Three rotary spools of 5.99 mm, side by side at 13 mm pitch, steer a model loader's oil at 3 MPa, and this block houses them. From the middle of the centre spool, each spool has oil grooves 4.5 mm ahead and behind for two M3 hose fittings and must meet a common pressure and a common return line; an O-ring sits in each spool 8.5 mm ahead and a 6 × 1 mm ring seals its rear end under a screwed plate; and a bracket face 21 mm ahead takes M2 screws 21.8 mm either side, 5 mm up and 3 mm down, past servos 38 mm wide in all. The return pipe's M5 fitting stands out 9 mm on the left, where the hull is 33 mm from the middle, the pump's M3 hose arrives on the right, a relief valve with an M5 × 0.5 body joins the two lines, and 200 are needed a year.

Leakage past the spools depends on straight, smooth bores, so the block is milled from solid aluminium and anodised. The bores are reamed to 6.00 mm last, after every crossing hole, so that no burr is left in them.

Two 2.5 mm galleries run across, 3.8 mm above and below the spools. They cut 0.45 mm into each bore, so two straight holes feed all three valves. Hose ports come from the top behind and from below in front, which keeps the fittings apart.

The front O-rings enter by a tapered mouth and pass no port. The rear ones lie in 7.7 mm recesses and are put in from behind.

The relief valve stands midway between two spools, with 1.25 mm of wall to each. At 48 mm wide, and with the return fitting's washer sunk 0.3 mm into its side, the block leaves that fitting 0.3 mm from the hull. Two legs, 39.2 mm apart, reach past the servos to the bracket.

The part in FreeCAD (millimetres):

```python
"""Valve block. Pressure runs in the lower gallery and return in the upper; both open into each spool's bore."""

import math

import FreeCAD as App
import Part
from FreeCAD import Vector

LEFT, RIGHT = SIDES = (-1, 1)
X, Y, Z = Vector(1, 0, 0), Vector(0, 1, 0), Vector(0, 0, 1)
PITCH = {1.6: 0.35, 2: 0.4, 2.5: 0.45, 3: 0.5, 4: 0.7, 5: 0.8}
FINE = 0.5
SEAL_GROOVE = 1.3
BRACKET_X = 54
BRACKET_T = 2
BRACKET_BACK = BRACKET_X + BRACKET_T
VALVE, VALVE_LENGTH, VALVE_HALF, VALVE_TOP, VALVE_BOTTOM, VALVE_LEG = (77, 80), 22, 24, 9, -7, 21.8
SPOOLS = (-13, 0, 13)
SPOOL_D = 6
GALLERY = 3.8
OIL_GROOVE = 4.5
GALLERY_THREAD = 6
SPOOL_MOUTH = 7
REAR_SEAL_D = 7.7
SEAL_PLATE_SCREWS = (-6.5, 6.5)
VALVE_SCREWS = (-3, 5)
RELIEF_Y = 6.5
RELIEF_SEAT = -1
RELIEF_THREAD = 3.7
WASHER_SEAT = (7.6, 0.3)


def upright_edges(shape, x):
    """The block's full-height edges at x."""
    middle = (VALVE_TOP + VALVE_BOTTOM) / 2
    return [e for e in shape.Edges
            if abs(e.CenterOfMass.x - x) < 1e-4 and abs(e.CenterOfMass.z - middle) < 1e-4]


def bore(shape, at, along, d, depth, point=False):
    """A hole from a face, flat or ending in the drill's point."""
    at = Vector(*at)
    shape = shape.cut(Part.makeCylinder(d / 2, depth, at, along))
    if point:
        shape = shape.cut(Part.makeCone(d / 2, 0, 0.3 * d, at + along * depth, along))
    return shape


def tapped(shape, at, along, d, depth):
    """A blind thread, drilled two pitches deeper."""
    shape = bore(shape, at, along, d - PITCH[d], depth + 2 * PITCH[d], point=True)
    return bore(shape, at, along, d, depth)


half, foot = VALVE_LENGTH / 2, BRACKET_BACK - VALVE[0]
corners = [(foot, -VALVE_HALF), (half, -VALVE_HALF), (half, VALVE_HALF), (foot, VALVE_HALF),
           (foot, 19.6), (-half, 19.6), (-half, -19.6), (foot, -19.6)]
outline = Part.makePolygon([Vector(x, y, VALVE_BOTTOM) for x, y in corners + corners[:1]])
part = Part.Face(outline).extrude(Z * (VALVE_TOP - VALVE_BOTTOM))
part = part.makeFillet(1, upright_edges(part, half))
part = part.makeFillet(2.5, upright_edges(part, -half))

for y in SPOOLS:
    part = bore(part, (-half, y, 0), X, SPOOL_D, VALVE_LENGTH)
    # the front seal's lead-in
    lead_in = SPOOL_MOUTH / 2 / math.tan(math.radians(60 / 2))
    part = part.cut(Part.makeCone(SPOOL_MOUTH / 2, 0, lead_in, Vector(-half, y, 0), X))
    part = bore(part, (half, y, 0), X * -1, REAR_SEAL_D, SEAL_GROOVE)
for y in SEAL_PLATE_SCREWS:
    part = tapped(part, (half, y, 0), X * -1, 2, 3.6)
part = bore(part, (0, -VALVE_HALF, GALLERY), Y, *WASHER_SEAT)
for side in SIDES:
    part = bore(part, (0, -VALVE_HALF, side * GALLERY), Y, 2.5, 2 * VALVE_HALF)
for y in SPOOLS:
    part = bore(part, (OIL_GROOVE, y, VALVE_TOP), Z * -1, 3, VALVE_TOP)
    part = bore(part, (-OIL_GROOVE, y, VALVE_BOTTOM), Z, 3, -VALVE_BOTTOM)
part = tapped(part, (0, -VALVE_HALF, GALLERY), Y, 5, GALLERY_THREAD)
# the gallery itself is the tapping drill of the M3 threads
for side, z in ((LEFT, -GALLERY), (RIGHT, GALLERY), (RIGHT, -GALLERY)):
    part = bore(part, (0, side * VALVE_HALF, z), Y * -side, 3, GALLERY_THREAD)
part = bore(part, (0, RELIEF_Y, VALVE_TOP), Z * -1, 5, RELIEF_THREAD + 1)
part = bore(part, (0, RELIEF_Y, VALVE_TOP), Z * -1, 5 - FINE, VALVE_TOP - RELIEF_SEAT)
part = bore(part, (0, RELIEF_Y, RELIEF_SEAT), Z * -1, 1.5, GALLERY + RELIEF_SEAT)
for side in SIDES:
    for z in VALVE_SCREWS:
        part = tapped(part, (foot, side * VALVE_LEG, z), X, 2, 4.5)

result = part.removeSplitter()
Part.show(result)
```
